The shaft joins the base reducer of a robot arm to the shoulder that turns on it, with all cables passing up its middle. Heights are from the reducer's output face.

- Reducer: output 97 mm across, 3 mm proud of its housing, twelve M5 on a 72 mm circle. A 44 mm input shaft spins inside and stands 1 mm proud.
- Cable sleeve: its rim, 51.9 mm across, lies from 2.5 to 8 mm up. A ring 83 mm across, put in from above, holds it under the M5 heads.
- Shoulder: face at 73 mm, with a 100 mm bore 5 deep, twelve M6 on 114 mm starting at 15°, and a 5 mm dowel at 0°. The M6 screws go in from below.
- Oil seal: 130 mm bore, from 58 to 70 mm.
- Base: a 150 mm bore just below the seal, from 53 to 58 mm, and wider elsewhere.

Torque peaks at 433 N m and tilting at about 700 N m. Make 500 a year.

A seal lip runs on this piece and it carries the whole arm, so it is C45, turned from solid bar, drilled and blackened. Stock hollow bar this wide has too large a bore to leave metal for the web.

The top flange is 130 mm across and 16 mm thick. Its rim is the seal's track, ground without feed to Ra 0.2 to 0.8 µm so that no turning marks carry oil past the lip, and its face takes the shoulder. Below it the barrel is 102 mm outside, which leaves 1 mm to the M6 heads, and 90 mm inside, so the 83 mm ring can drop through. The wall is 6 mm. Tilting gives 700 N m × 51 mm / 2.09 × 10⁶ mm⁴ = 17 MPa, so stiffness rather than strength has the benefit.

At the bottom an 8 mm web takes the M5 screws. Its bore is 46 mm, clear of the spinning shaft, then 52 mm, and the sleeve's rim rests on that step. A lip 2.5 mm deep centres on the reducer's output and stays 0.5 mm off the housing. A 4 mm spigot centres the shoulder.

The model, in build123d:

```python
"""J1 shaft."""

import math
from typing import NamedTuple
from build123d import *

LEAD = 0.5  # lead-in chamfers
SLIP = 0.04
PITCH = {3: 0.5, 4: 0.7, 5: 0.8, 6: 1.0, 8: 1.25, 20: 1.5}  # M20 is a fine thread
CLEAR = {3: 3.4, 4: 4.5, 5: 5.5, 6: 6.6, 8: 9}
O_RING_W = 2


def ring(pcd, count, start=0, at=(0, 0)):
    """Spots on a bolt circle."""
    return [(at[0] + pcd / 2 * math.cos(t), at[1] + pcd / 2 * math.sin(t)) for t in (math.radians(start + 360 * k / count) for k in range(count))]


def polar(r, angle, at=(0, 0)):
    return ring(2 * r, 1, angle, at)[0]


class Reducer(NamedTuple):
    """A hollow strain wave unit. Its flange seats on z = 0 and its output looks up."""

    size: int
    od: float
    flange: float
    pcd: float
    screw: int
    body: float
    depth: float
    out_z: float
    length: float
    bore: float
    shaft: float
    out_d: float
    out_pcd: float
    in_d: float
    in_pcd: float
    in_screw: int
    grams: tuple

    @property
    def in_z(self):
        return self.out_z + 1 - self.length


UNIT_32 = Reducer(32, 147, 11, 132, 5, 115, 32.5, 25, 65.5, 36, 44, 97, 72, 54, 45, 4, (3060, 900, 400))
UNIT_SCREWS = 12
OUT_PILOT = 2.5
TOOTH_FLARE = 1.4
J1_SEAL = (130, 160, 12)
DOWEL = (5, 12)
SLEEVE_RIM_Z = 2.5
J1_SEAT_Z = 116
SKIRT_Z = 214
J1_SHAFT_D, J1_SHAFT_BORE, J1_SHAFT_PCD, J1_SHAFT_WEB, J1_SHAFT_FLANGE, J1_SPIGOT = 102, 90, 114, 8, 16, (100, 4)
J1_SHAFT_SCREWS = ring(J1_SHAFT_PCD, 12, 15)
J1_DOWEL = polar(J1_SHAFT_PCD / 2, 0)


def contour(circles, grow=0):
    """The face inside an outline, larger by grow all round."""
    wheels = [(Vector(x, y), r + grow) for x, y, r in circles]
    if len(wheels) == 1:
        return Face(Wire.make_circle(wheels[0][1], Plane(wheels[0][0])))
    pairs = list(zip(wheels, wheels[1:] + wheels[:1]))
    normals = [math.atan2((b - a).Y, (b - a).X) - math.acos((ra - rb) / (b - a).length) for (a, ra), (b, rb) in pairs]
    on = lambda centre, r, t: centre + Vector(math.cos(t), math.sin(t)) * r
    edges = []
    for ((a, ra), (b, rb)), start, end in zip(pairs, normals[-1:] + normals, normals):
        sweep = (end - start) % math.tau if ra > 0 else -((start - end) % math.tau)
        edges.append(Edge.make_three_point_arc(on(a, ra, start), on(a, ra, start + sweep / 2), on(a, ra, end)))
        edges.append(Edge.make_line(on(a, ra, end), on(b, rb, end)))
    return Face(Wire(edges))


def grown(circles, by):
    return [(x, y, r + by) for x, y, r in circles]


def plane(axis, at):
    """The plane across an axis. Its own x and y are the two other coordinates: (y, z), (x, z) or (x, y)."""
    return {"X": Plane.YZ.offset(at), "Y": Plane.XZ.offset(-at), "Z": Plane.XY.offset(at)}[axis]


def point(axis, at, spot):
    return plane(axis, at).from_local_coords(tuple(spot[:2]))


def way(up):
    return point(up[1], 1, (0, 0)) * (1 if up[0] == "+" else -1)


def prism(circles, axis, start, end):
    return Solid.extrude(plane(axis, start) * contour(circles), way("+" + axis) * (end - start))


def slab(circles, levels, rounds=(), axis="Y"):
    """An outline lofted along an axis through levels (place, growth), with the edges at some places rounded (place, radius)."""
    with BuildPart() as body:
        loft([plane(axis, at) * contour(circles, grow) for at, grow in levels], ruled=True)
        for at, radius in rounds:
            fillet([e for e in body.edges() if all(abs(plane(axis, at).to_local_coords(e @ t).Z) < 1e-4 for t in (0, 0.5, 1))], radius)
    return body.part


def turned(profile, axis="Z", spot=(0, 0)):
    """A profile of (radius, place) revolved about an axis through a spot."""
    section = Face(Wire.make_polygon([point(axis, at, (spot[0] + r, spot[1])) for r, at in profile]))
    return Solid.revolve(section, 360, Axis(point(axis, 0, spot), way("+" + axis)))


class Cut(NamedTuple):
    """A machined feature, made from a face that looks up (as "+Y") and lies at a place on that axis.

    face: all above that place, inside an outline and round the islands; drill, tap, ream: holes at spots; gauge: a hole that
    is reamed to its floor; sink: a counterbore; pocket: round recesses; seat: a round recess that fits; groove: a ring for an O-ring,
    by its inner diameter; notch: a round-ended slot from each spot outward, for a screw's head; teeth: flared notches round a pulley;
    chamfer: a lead-in round the top of each island."""

    name: str
    kind: str
    up: str
    at: float
    spots: list
    d: float = 0
    depth: float = 0
    through: bool = False
    islands: tuple = ()
    lead: float = LEAD  # the chamfer at a seat's mouth

    def level(self, depth):
        return self.at - depth if self.up[0] == "+" else self.at + depth

    @property
    def drilled(self):
        """The depth of the drill's full diameter."""
        return self.depth + (0 if self.through else {"tap": 2.5 * PITCH.get(self.d, 0), "ream": 1}.get(self.kind, 0))

    def solids(self):
        axis, r, top = self.up[1], self.d / 2, -0.01
        if self.kind == "face":
            room = prism(self.spots, axis, self.at, self.level(-self.depth))
            return [room.cut(*(prism(i, axis, self.level(1), self.level(-self.depth - 1)) for i in self.islands)) if self.islands else room]
        if self.kind == "chamfer":
            low, high = self.level(self.depth), self.level(top)
            return [prism(grown(i, LEAD), axis, low, high) - slab(i, [(low, 0), (high, top - self.depth)], axis=axis) for i in self.islands]
        if self.kind == "groove":
            return [turned([(x, self.level(z)) for x, z in ((r, top), (r + O_RING_W, top), (r + O_RING_W, self.depth), (r, self.depth))], axis, spot) for spot in self.spots]
        if self.kind in ("notch", "teeth"):
            mouth = r * (TOOTH_FLARE if self.kind == "teeth" else 1)
            return [prism([(x, y, r), (*polar(1.5 * self.d, a, (x, y)), mouth)], axis, self.at, self.level(-self.depth)) for x, y, a in self.spots]
        core = (self.d - {"tap": PITCH.get(self.d), "ream": 0.2}.get(self.kind, 0)) / 2
        mouth = [(r + self.lead, top), (r + self.lead, 0), (r, self.lead)] if self.kind == "seat" else [(r, top)]
        if self.through or self.kind in ("sink", "pocket", "seat"):
            floor = [(r, self.depth + 0.01 * self.through), (0, self.depth + 0.01 * self.through)]
        else:
            floor = [(r, self.depth), *([(core, self.depth), (core, self.drilled)] if core < r else []), (0, self.drilled + 0.6 * core)]
        return [turned([(x, self.level(z)) for x, z in [(0, top), *mouth, *floor]], axis, spot) for spot in self.spots]


def dowel_hole(up, at, spot, dowel=DOWEL, through=0):
    return Cut("dowel", "ream", up, at, [spot], dowel[0], through or dowel[1] / 2 + 0.5, bool(through))


def machine(cuts):
    """Takes the machined features from the part that is being built."""
    for cut in cuts:
        add(cut.solids(), mode=Mode.SUBTRACT)


class Turned(NamedTuple):
    """A turned piece along z. From start, its outside and its bore are steps (diameter, up to); grooves and outside threads are (diameter, from, to)."""

    start: float
    outer: list
    inner: list
    cuts: list = ()
    grooves: list = ()
    threads: list = ()

    def side(self, steps, sign):
        """The outside (sign 1) or the bore (-1) as points (radius, z), with a lead-in on each edge that stands out."""
        points, ends = [], [self.start, *(to for _, to in steps)]
        for k, (d, to) in enumerate(steps):
            for z, inward, other in ((ends[k], 1, k - 1), (to, -1, k + 1)):
                rise = sign * (d - steps[other][0]) / 2 if 0 <= other < len(steps) else 2
                lead = min(LEAD, round(0.3 * min(rise, to - ends[k]), 1)) if d and rise > 0 else 0
                points += [(d / 2 - sign * lead, z), (d / 2, z + inward * lead)][::inward] if lead else [(d / 2, z)]
        return points

    @property
    def section(self):
        bore = self.side(self.inner, -1)
        return self.side(self.outer, 1) + [p for k, p in enumerate(bore) if p[0] or any(q[0] for q in bore[max(k - 1, 0):k + 2]) or k in (0, len(bore) - 1)][::-1]


def bolt_holes(name, up, at, spots, screw, depth):
    return Cut(name, "drill", up, at, spots, CLEAR[screw], depth, True)


def output_holes(unit, web):
    return bolt_holes("reducer screws", "-Z", 0, ring(unit.out_pcd, UNIT_SCREWS), unit.screw, web)


def web_bore(unit, web):
    """A shaft's bore from its pilot to the top of its web, with the recess for a cable sleeve's rim."""
    return [(unit.out_d + SLIP, 0), (unit.shaft + 2, SLEEVE_RIM_Z), (unit.shaft + 8, web)]


J1_OUT_Z = J1_SEAT_Z + UNIT_32.out_z
J1_TOP = SKIRT_Z - J1_OUT_Z
J1_SHAFT = Turned(-OUT_PILOT, [(J1_SHAFT_D, J1_TOP - J1_SHAFT_FLANGE), (J1_SEAL[0], J1_TOP), (J1_SPIGOT[0] - SLIP, J1_TOP + J1_SPIGOT[1])],
                  [*web_bore(UNIT_32, J1_SHAFT_WEB), (J1_SHAFT_BORE, J1_TOP + J1_SPIGOT[1])],
                  [output_holes(UNIT_32, J1_SHAFT_WEB), bolt_holes("shoulder screws", "+Z", J1_TOP, J1_SHAFT_SCREWS, 6, J1_SHAFT_FLANGE), dowel_hole("+Z", J1_TOP, J1_DOWEL)])
piece = J1_SHAFT

with BuildPart() as part:
    with BuildSketch(Plane.XZ):
        Polygon(*piece.section, align=None)
        for d, low, high in piece.grooves:
            with Locations((d / 2, low)):
                Rectangle(4, high - low, align=Align.MIN, mode=Mode.SUBTRACT)
    revolve(axis=Axis.Z)
    machine(piece.cuts)

result = part.part
```
